The connector box at the back of a welding robot's base is open underneath, and this part covers the cables there and holds their clamp. All positions are from the middle of four M4 threads on a 110 × 220 mm rectangle, the short side running forward. The opening is 210 mm wide and starts 63 mm behind the middle. The seat is 8 mm above the plane that the base stands on, and nothing, screw heads included, may reach that plane. The pedestal's top plate begins 78 mm in front of the middle; the part must come off downward past it with the robot in place. A clamp for the Ø30 harness needs an M5 screw 63 mm forward and 25 mm to the right. It carries only the harness, in a dusty shop, and need not seal. The harness includes 200 V motor cables. We need 800 a year.

The load is a few cables, so a flat plate is enough. I laser cut it from 3 mm mild steel, tumble the edges because hands reach in here, and powder coat it against shop dust and damp. On its own the coat would insulate the plate from the earthed base, and a chafed 200 V core could make it live. So I put a toothed washer under the head of each M4 screw, which bites through the coat and earths the plate through the screw. With 0.5 mm for the washer and 2.2 for the head, 2.3 mm stay free above the standing plane.

The height decides the thickness. Of the 8 mm under the seat, the plate takes 3 and an M5 button head 2.75, which leaves 2.25 mm above the standing plane.

The plate is 152 × 230 mm with 6 mm corners. Its front edge lies 76 mm from the middle, so it drops past the pedestal's top plate with 2 mm to spare. Its rear edge overlaps the box wall by 13 mm, and each side by 10 mm.

Four Ø4.5 holes take the M4 screws. One Ø5.5 hole at 63 and 25 mm takes the harness clamp, so the clamp can be fitted on the bench. There are no bends.

The part in CadQuery (millimetres):

```python
"""Box floor, drawn upside down: from the middle of the four M4 holes x runs forward, y to the right and z down. The face on z = 0 meets the seat."""

import cadquery as cq

CLEAR = {3: 3.4, 4: 4.5, 5: 5.5, 6: 6.6, 8: 9, 10: 11, 16: 18, 20: 22}

FLOOR_BOLTS = (110, 220)  # a toothed washer under each head earths the plate through its coat
CLIP_REACH = 25  # from a harness clip's screw to the bundle
FLOOR_CLIP = (63, CLIP_REACH)

result = (
    cq.Workplane("XY")
    .box(152, 230, 3, centered=(True, True, False))
    .edges("|Z")
    .fillet(6)
    .faces(">Z")
    .workplane(origin=(0, 0, 0))
    .rarray(*FLOOR_BOLTS, 2, 2)
    .hole(CLEAR[4])
    .faces(">Z")
    .workplane(origin=(0, 0, 0))
    .pushPoints([FLOOR_CLIP])
    .hole(CLEAR[5])
)
```
